Fingers and dust must be kept out of a monitor's tilt hinge. Positions are from the tilt axis: x along it, y up the screen, z to the rear. The cover moves with a steel bracket whose rear face is at z -19.5; two 2.9 x 9.5 mm countersunk screws come rearward through it at x ±30, y -18.5. The hinge's shaft, nut and washers reach from x -26.5 to 35 and 8 mm from the axis; the bracket's ears, within x ±23.5, reach 15 mm. A yoke 48 mm wide comes in from behind and swings 27 degrees; at full back tilt its upper edge comes down to z 6 above the axis. Its neck, 13 mm wide, reaches 36.5 mm below the axis, and the cover is put on over it from the rear. In front, the screen's mount turns 90 degrees about the z direction, with its face at z -17 and an 82 mm round opening to be covered. Only hands load the cover; 60,000 a year.

Two shapes do most of the work, in one ABS moulding. A disc 92 mm across and 2 mm thick overlaps the mount's opening by 5 mm all round and stands 0.5 mm off its face, so the mount turns freely in front of it. On the disc stands a hood with an 18 mm radius about the tilt axis, whose hollow clears the bracket's ears by 1 mm. It is 76 mm wide, which leaves about 0.7 mm inside at the shaft's end. The opening for the yoke is 50 to 51 mm wide, which leaves over 1 mm on each side. Below the axis it goes down to the disc; above it ends at z 3, which clears the yoke at full back tilt. The two mould halves shut on each other in this opening, so it needs no side core. Two bosses reach forward to the bracket for the screws. A slot of 15 x 19 mm in the disc lets the yoke's neck through when the cover is put on.

The moulding alone does not keep fingers or dust out from below: between the disc and the yoke the opening is 50 mm wide and 27 mm high, 35 mm at full back tilt, and it leads to the hinge's spring and tilt stops. A rigid wall cannot close it, since 15 mm must stay free for the neck to pass. Nor does the moulding keep them out from above: with the screen upright, a gap of 10 mm is open between the hood's edge and the yoke, and it closes to 3 mm at full back tilt, which can pinch a child's finger.

Before the cover is made, it needs a soft rubber apron, which closes both gaps. It is a piece of its own, 49 mm wide and 1 mm thick, and is asked of the yoke's designer. Once the cover is on, it is pulled over the neck by a hole of 13 x 36 mm and lies on the back of the yoke. It turns forward round the yoke's upper and lower edges, which are 5 mm thick, and its free lengths begin at the front of these edges. Below, it has 40 mm of free length for a distance of at most 37 mm, and a foot stuck to the disc, which reaches 43 mm below the axis and so closes the slot. Above, it has 13 mm for at most 12 mm, and is stuck to the outside of the hood's edge; with the screen upright a finger can press it in there by only 4 mm.

With the screen tilted forward, the lower part of the apron is slack. It is moulded to bow outward, by 12 mm, and its sides would be open by as much. Two cheeks on the disc, one on each side of the opening, cover them. They reach 36 mm below the axis and as far back as the hood, and leave the mould with it. What stays open at the sides is about 2 mm with the screen upright and at most 6 mm at full back tilt, too narrow for a finger.

The part in CadQuery (millimetres):

```python
"""Hinge cover."""

from math import acos, atan2, cos, hypot, sin, tan
import cadquery as cq

WALL, DRAFT = 2, 1
PILOT = 2.3
BOSS = 6


def pair(x, y):
    return [(-x, y), (x, y)]


BOX_Z = 39
AXIS_BACK = 64
MOUNT_Z = BOX_Z - AXIS_BACK
MOUNT_H = 8
STEEL = 2.5
DISC_D, HOOD_W, HOOD_H, HOOD_R = 92, 76, 47, 18
DISC_Z = MOUNT_Z + MOUNT_H + 0.5
PIVOT_WASHER = (38, 12.2, 0.5)
BRACKET_Z = MOUNT_Z + STEEL + PIVOT_WASHER[2]
EAR_X = 21
HOOD_SCREWS = pair(30, -18.5)
NECK_D = 12
NECK_YS = (4, -30)


def level(z):
    return cq.Workplane("XY", origin=(0, 0, z))


def block(w, h, z0, z1, draft=0, at=(0, 0)):
    """Rectangular pad or pocket from z0, narrowing toward z1."""
    return level(z0).center(*at).rect(w, h).extrude(z1 - z0, taper=draft)


def post(d, z0, z1, draft=0, at=((0, 0),)):
    """Round bosses or holes from z0, narrowing toward z1."""
    return level(z0).pushPoints(at).circle(d / 2).extrude(z1 - z0, taper=draft)


def hood_form(inset):
    """The hood's outside (inset 0) or its hollow (inset WALL)."""
    r, top = HOOD_R - inset, DISC_Z + WALL
    flank = atan2(HOOD_H / 2, top) - acos(HOOD_R / hypot(HOOD_H / 2, top))
    y, z = r * sin(flank), r * cos(flank)
    root = y + (z - DISC_Z) / tan(flank)
    return (
        cq.Workplane("YZ")
        .moveTo(-root, DISC_Z)
        .lineTo(root, DISC_Z)
        .lineTo(y, z)
        .threePointArc((0, r), (-y, z))
        .close()
        .extrude(HOOD_W, both=True)
        .intersect(block(HOOD_W - 2 * inset, DISC_D, DISC_Z, HOOD_R + 1, DRAFT))
    )


seat, opening = BRACKET_Z + STEEL, 2 * (EAR_X + STEEL) + 3
cover = (
    hood_form(0)
    .edges()
    .filter(lambda e: abs(e.Center().x) > 30 and e.Center().z > DISC_Z + 1)
    .fillet(1)
    .union(post(DISC_D, DISC_Z, DISC_Z + WALL, 3))
    # the yoke's opening leaves only the sides of this block: cheeks beside the rubber apron
    .union(block(opening + 5, 31, DISC_Z + 1, HOOD_R, DRAFT, (0, -20.5)))
    .cut(hood_form(WALL))
)

# screw bosses and the opening for the yoke
boss_space = hood_form(WALL / 2).union(
    level(DISC_Z - 6).box(DISC_D, DISC_D, 6, centered=(True, True, False))
)
bosses = post(BOSS + 0.4, 5, seat, 0.5, HOOD_SCREWS).intersect(boss_space)
neck_slot = (
    level(DISC_Z + WALL)
    .center(0, NECK_YS[1])
    .placeSketch(cq.Sketch().rect(NECK_D + 3, 19).vertices().fillet(1))
    .extrude(-WALL, taper=DRAFT)
)
cover = (
    cover.union(bosses)
    .cut(post(PILOT + 0.1, seat, seat + 11, 0.5, HOOD_SCREWS))
    .cut(block(opening + 1, 60, HOOD_R + 1, DISC_Z + WALL, DRAFT, (0, -25)))
    .cut(block(opening + 1, 60, HOOD_R + 1, 3, DRAFT))
    .cut(neck_slot)
)

result = cover
```
